The contact arms in our dial gauge turn on a horizontal axle and are driven by very weak springs, down to 0.017 N·mm. Each therefore needs a weight on the far side of its pivot; 20,000 a year.

Measured from the pivot, the arm carries a rod of 0.10 g centred at 16 mm, a steel sleeve of 0.022 g at 21 mm, and a blade of 0.024 g at 6.8 mm. Balance these.

The weight attaches to the arm's root, a bronze curl of 4.4 mm outside diameter round the pivot, opposite the rod and in the rod's plane. There is 2 mm free on either side of that plane, up to an end face on one side and the spring on the other. When the arm has stopped at its limit, a driving pin travels on past the weight, and its inner edge runs at 9.8 mm radius.

Air only, -60 to +60 °C, no load but its own weight.

The arm's parts add up to 0.10 x 16 + 0.022 x 21 + 0.024 x 6.8 = 2.2 g·mm. Unbalanced, that is 0.022 N·mm, more than the weakest spring gives, so the arm could drop away from its pin.

With little radius to use, the weight has to be dense and wide. I blank it from 1.2 mm brass C260, 9.4 mm across and reaching 7.2 mm from the pivot. Its area of 54 mm² gives 0.56 g, with the centre of mass 4.0 mm out: 0.56 x 4.0 = 2.2 g·mm.

The outer corners are rounded to 2.5 mm. The furthest point then lies 7.7 mm from the pivot, 2.1 mm inside the driving pin's path. The thickness leaves 1.4 mm free on either side.

The inner edge has a saddle of 2.2 mm radius that hugs the curl over 90°. It centres the weight by itself and gives the solder a close joint. Its flanks open at 45°, so the piece can be pushed on from the side.

The model, in CadQuery:

```python
"""Counterweight."""

from math import cos, radians
import cadquery as cq

HUB_R = 2
ARM_T = 0.2
ARM_W = 1.2
SADDLE_R = HUB_R + ARM_T
SADDLE, WEIGHT_L, WEIGHT_W = SADDLE_R / cos(radians(45)), 7.2, 9.4
WEIGHT_SIDE = [(0.5, SADDLE - 0.5), (0.5, WEIGHT_W / 2), (WEIGHT_L, WEIGHT_W / 2)]

# balances a contact arm
result = (
    cq.Workplane("XY")
    .polyline([(SADDLE, 0), *[(x, -y) for x, y in WEIGHT_SIDE], *WEIGHT_SIDE[::-1]])
    .close()
    .extrude(ARM_W)
    .edges(cq.selectors.NearestToPointSelector((SADDLE, 0, ARM_W / 2))).fillet(SADDLE_R)
    .edges("|Z and <X").fillet(0.6)
    .edges("|Z and >X").fillet(2.5)
)
```
